Rear end piece of a needle-wound stator, which also carries the sensor board. Heights start at the stack's end; angles follow the teeth, with one at 0°.

- Stack: 39.94 mm outside, 21 bore, six 4 mm teeth; 1.5 mm holes in their roots at radius 18.3. Slots, radius 11.2 to 17.7, open 2.5 mm wide to the bore for the needle, and hold 0.25 mm film to be shut in.
- Coils: radius 12.3 to 16.65, heads 4.8 high.
- Housing: 39.2 mm bore from the stack's end on.
- Board: underside at 7 mm, 1.6 thick, with 1.6 mm holes at radius 17.8, at 60°, 180° and 300°. To be held without loose parts.
- Four 1.1 mm terminal pins at radius 17.8, at 30°, 150°, 210° and 270°: collars at 4.5 mm, feet 2.85 mm long.
- Three sensors under the board, 4.1 x 1.5 mm with bevelled fronts, at 30°, 270° and 330°. Faces at radius 11.2, never within 1 mm of the 20.2 mm magnet.
- Class F wire; flame-retardant. 20,000 yearly.

One moulding in flame-retardant, glass-filled PA6 replaces a coil former, a terminal block and three board spacers.

A 1 mm plate keeps the wire off the steel and closes the film's ends. Three 1.4 mm pegs in the tooth roots locate it. Walls 5.4 mm high hold the coil heads from inside and outside.

The bevelled ends of neighbouring inner walls form a seat for each sensor. Its lip lies at radius 11.15 and its bevels have no draft, so that a sensor pushed fully inward stays 1 mm from the magnet even when the pegs take up their 0.05 mm of play. With the lip at radius 11.1 and drafted bevels, the draft would take up to 0.06 mm beside the sensor and the play 0.05: the sensor could come to 0.89 mm, 0.11 too near. The 1 mm has nothing to spare, so the lip's tolerance runs outward only. Funnels at the top guide all three in as the board comes down.

Three posts rise to 7 mm and end in 1.4 mm pegs, which are hot-staked over the board into 2.3 mm heads. The posts are cut back on the inside to clear the coils. Four shorter posts take the terminals in 1.09 mm holes, a light press for their feet.

The program shows the board's pegs staked. As moulded they are straight and 2.95 mm long, and all of it draws along the axis, with 0.6 degree draft on the walls and the tall posts, 0.8 on the short ones and none on the seats' bevels.

CAD program (FreeCAD, mm):

```python
"""Rear insulator. The front one with sockets for the terminals, lead-ins for the latches, and posts whose pegs are hot-staked over the sensor board."""

import math
import FreeCAD as App
import Part
from FreeCAD import Vector

LEAD_IN, MOULD_DRAFT = 0.3, 0.6
TEETH = 6
TOOTH_W = 4
SLOT_TOP, SLOT_BOTTOM, SLOT_OPENING, SLOT_R, TIP_R = 11.2, 17.7, 2.5, 0.9, 0.3
PLATE_T, PLATE_D, PLATE_BORE = 1, 38.6, 21.6
LINER_T, LINER_PLAY = 0.25, 0.03  # polyester film lines each slot
DOWEL_CIRCLE = 18.3
DOWEL_D = 1.4
DOWEL_L = 2.5
GUARD_H, GUARD_T, GUARD_PLAY, GUARD_OUT_W, GUARD_BACK = 5.4, 1.1, 0.15, 11, 12  # the walls that hold each coil head
COIL_IN = 12.3
COIL_OUT = 16.65
POST_CIRCLE, POST_D, POST_H, POST_ANGLES = 17.8, 2.8, 7, (60, 180, 300)
PEG_D = 1.4
PEG_HEAD_D = 2.3
PEG_HEAD_H = 0.5
TERMINAL_ANGLES = {"U": 150, "V": 210, "W": 270, "STAR": 30}
TERMINAL_HOLE = 1.09
TERMINAL_SEAT = 4.5
TERMINAL_FOOT = 3
TOOTH_PITCH = 360 / TEETH
LINED = LINER_PLAY + LINER_T
BOARD_T = 1.6
HALL_FACE, HALL_PLAY = 11.2, 0.05  # the seats between the inner coil walls keep each latch 1 from the magnet, whatever the pegs' play
HALL_ANGLES = (270, 330, 30)
HALL_W = 4.1
HALL_T = 1.5
HALL_SETBACK = 1
HALL_CIRCLE = HALL_FACE + HALL_SETBACK


def polar(r, angle, z=0):
    return Vector(r * math.cos(math.radians(angle)), r * math.sin(math.radians(angle)), z)


def around(shape, angles):
    """Copies of a shape, turned about the axis."""
    return [shape.rotated(Vector(0, 0, 0), Vector(0, 0, 1), a) for a in angles]


def outline(corners):
    """A face through corners (x, y, radius)."""
    points = [Vector(x, y, 0) for x, y, r in corners]
    arcs = []
    for i, (x, y, r) in enumerate(corners):
        p = points[i]
        a = (points[i - 1] - p).normalize()
        b = (points[(i + 1) % len(points)] - p).normalize()
        half = a.getAngle(b) / 2
        reach = r / math.tan(half)
        middle = (a + b).normalize() * (r / math.sin(half) - r)
        arcs.append(Part.Arc(p + a * reach, p + middle, p + b * reach))
    edges = []
    for i, arc in enumerate(arcs):
        edges += [Part.LineSegment(arcs[i - 1].EndPoint, arc.StartPoint).toShape(), arc.toShape()]
    return Part.Face(Part.Wire(edges))


def drafted(start, end):
    """A solid with flat sides between two polygons that have matching corners."""
    faces = [Part.Face(Part.makePolygon(points + points[:1])) for points in (start, end)]
    for i in range(len(start)):
        faces.append(Part.Face(Part.makePolygon([start[i - 1], start[i], end[i], end[i - 1], start[i - 1]])))
    return Part.makeSolid(Part.makeShell(faces))


def widening(depth, angle):
    """How much a diameter changes over a drafted depth."""
    return 2 * depth * math.tan(math.radians(angle))


def slot_corners(inset=0):
    """The winding room of the slot that lies along X: under the tooth tips, up the flanks, and round the yoke."""
    top, bottom, flank = SLOT_TOP + inset, SLOT_BOTTOM - inset, TOOTH_W / 2 + inset
    half, quarter = math.radians(TOOTH_PITCH / 2), math.radians(TOOTH_PITCH / 4)
    tip = (top * math.sin(half) - flank) / math.cos(half)
    root_x = (bottom * math.cos(half) + flank * math.sin(quarter)) / math.cos(quarter)
    root_y = (root_x * math.sin(half) - flank) / math.cos(half)
    r = SLOT_R - inset
    return [(top, -tip, r), (root_x, -root_y, r), (bottom / math.cos(quarter), 0, bottom), (root_x, root_y, r), (top, tip, r)]


def outer_guard_wire(inset, z):
    """The outer guard's outline at height z, drawn in by inset."""
    inner, outer = COIL_OUT + GUARD_PLAY, COIL_OUT + GUARD_PLAY + GUARD_T
    y = GUARD_OUT_W / 2 - TIP_R
    a_in = math.degrees(math.asin(y / (inner + TIP_R)))
    a_out = math.degrees(math.asin(y / (outer - TIP_R)))
    r = TIP_R - inset
    tips = []
    for centre, a, b in [
        (polar(outer - TIP_R, a_out, z), a_out, 90),
        (polar(inner + TIP_R, a_in, z), 90, 180 + a_in),
        (polar(inner + TIP_R, -a_in, z), 180 - a_in, 270),
        (polar(outer - TIP_R, -a_out, z), 270, 360 - a_out),
    ]:
        tips.append(Part.Arc(centre + polar(r, a), centre + polar(r, (a + b) / 2), centre + polar(r, b)))
    curves = [
        tips[0],
        Part.LineSegment(tips[0].EndPoint, tips[1].StartPoint),
        tips[1],
        Part.Arc(tips[1].EndPoint, Vector(inner + inset, 0, z), tips[2].StartPoint),
        tips[2],
        Part.LineSegment(tips[2].EndPoint, tips[3].StartPoint),
        tips[3],
        Part.Arc(tips[3].EndPoint, Vector(outer - inset, 0, z), tips[0].StartPoint),
    ]
    return Part.Wire([c.toShape() for c in curves])


def outer_guard():
    """A curved wall across the root of the tooth that lies along X."""
    inset = widening(GUARD_H, MOULD_DRAFT) / 2
    return Part.makeLoft([outer_guard_wire(0, 0), outer_guard_wire(inset, GUARD_H)], True, True)


def inner_guard_corners(inset, z):
    """The inner guard's corners at height z, drawn in by inset except at the two bevels, which hold the latches off the magnet. The ends run on into the bore."""
    back, side = GUARD_BACK - inset, SLOT_OPENING / 2 + 0.05 + inset
    lip = HALL_FACE - HALL_PLAY + inset
    flat = COIL_IN - GUARD_PLAY - inset
    turn = App.Rotation(Vector(0, 0, 1), TOOTH_PITCH / 2)
    end = [(PLATE_BORE / 2 - 1, -side), (lip, -side), (back, lip - back - side)]
    half = [turn.multVec(Vector(x, y, z)) for x, y in end]
    angle = math.radians(TOOTH_PITCH / 2)
    half.append(Vector(flat, (back - flat * math.cos(angle)) / math.sin(angle), z))
    return half + [Vector(p.x, -p.y, z) for p in reversed(half)]


def inner_guard():
    """The wall across that tooth's tip. Its bevelled ends and its neighbours' form seats for the Hall latches, and leave the needle's way open."""
    front = PLATE_BORE / 2 + 0.05
    inset = widening(GUARD_H, MOULD_DRAFT) / 2
    wall = drafted(inner_guard_corners(0, 0), inner_guard_corners(inset, GUARD_H))
    return wall.cut(Part.makeCone(front, front + inset, GUARD_H))


def make_front_insulator():
    """End plate on z = 0, its pegs below it, and the coil heads' walls above."""
    teeth = [i * TOOTH_PITCH for i in range(TEETH)]
    slots = [a + TOOTH_PITCH / 2 for a in teeth]
    slot = outline(slot_corners(LINED)).extrude(Vector(0, 0, PLATE_T))
    opening = Part.makeBox(COIL_IN, SLOT_OPENING, PLATE_T, Vector(0, -SLOT_OPENING / 2, 0))
    plate = Part.makeCylinder(PLATE_D / 2, PLATE_T).cut(Part.makeCylinder(PLATE_BORE / 2, PLATE_T))
    for tool in around(slot, slots) + around(opening, slots):
        plate = plate.cut(tool)

    dowel = Part.makeCylinder(DOWEL_D / 2, DOWEL_L - LEAD_IN, Vector(DOWEL_CIRCLE, 0, LEAD_IN - DOWEL_L))
    dowel = dowel.fuse(Part.makeCone(DOWEL_D / 2 - LEAD_IN, DOWEL_D / 2, LEAD_IN, Vector(DOWEL_CIRCLE, 0, -DOWEL_L)))
    dowels = around(dowel, teeth[::2])
    return plate.multiFuse(dowels + around(inner_guard(), teeth) + around(outer_guard(), teeth)).removeSplitter()


def hall_outline(play, inset, z):
    """About the legs; the face, with its two bevels, looks along -X at the magnet."""
    left = -HALL_SETBACK - play + inset
    right = HALL_T - HALL_SETBACK + play - inset
    y = HALL_W / 2 + play - inset
    bevel = HALL_T / 2 + play / 2 - (2 - math.sqrt(2)) * inset
    corners = [(left, bevel - y), (left + bevel, -y), (right, -y), (right, y), (left + bevel, y), (left, y - bevel)]
    return [Vector(cx, cy, z) for cx, cy in corners]


staked = True  # as assembled; False gives the part as moulded, with straight pegs

foot = POST_D + widening(POST_H - PLATE_T, MOULD_DRAFT)
coil_room = Part.makeCone(COIL_OUT + GUARD_PLAY / 2, COIL_OUT + GUARD_PLAY / 2 + widening(POST_H, MOULD_DRAFT) / 2, POST_H)
post = Part.makeCone(foot / 2, POST_D / 2, POST_H - PLATE_T, Vector(POST_CIRCLE, 0, PLATE_T)).cut(coil_room)

funnel_depth = 2 * LEAD_IN
funnel = drafted(
    hall_outline(HALL_PLAY + LEAD_IN, 0, GUARD_H),
    hall_outline(HALL_PLAY + LEAD_IN, widening(funnel_depth, 30) / 2, GUARD_H - funnel_depth),
)
funnel.translate(Vector(HALL_CIRCLE, 0, 0))

insulator = make_front_insulator()
for tool in around(funnel, HALL_ANGLES):
    insulator = insulator.cut(tool)

terminal = Part.makeCone(foot / 2, POST_D / 2, TERMINAL_SEAT, Vector(POST_CIRCLE, 0, 0))
terminal = terminal.cut(Part.makeCylinder(TERMINAL_HOLE / 2, TERMINAL_FOOT, Vector(POST_CIRCLE, 0, TERMINAL_SEAT - TERMINAL_FOOT)))

peg_h = BOARD_T if staked else BOARD_T + PEG_HEAD_H * (PEG_HEAD_D / PEG_D) ** 2
post = post.fuse(Part.makeCylinder(PEG_D / 2, peg_h, Vector(POST_CIRCLE, 0, POST_H)))
if staked:
    post = post.fuse(Part.makeCylinder(PEG_HEAD_D / 2, PEG_HEAD_H, Vector(POST_CIRCLE, 0, POST_H + BOARD_T)))

result = insulator.multiFuse(around(terminal, TERMINAL_ANGLES.values()) + around(post, POST_ANGLES)).removeSplitter()
Part.show(result)
```
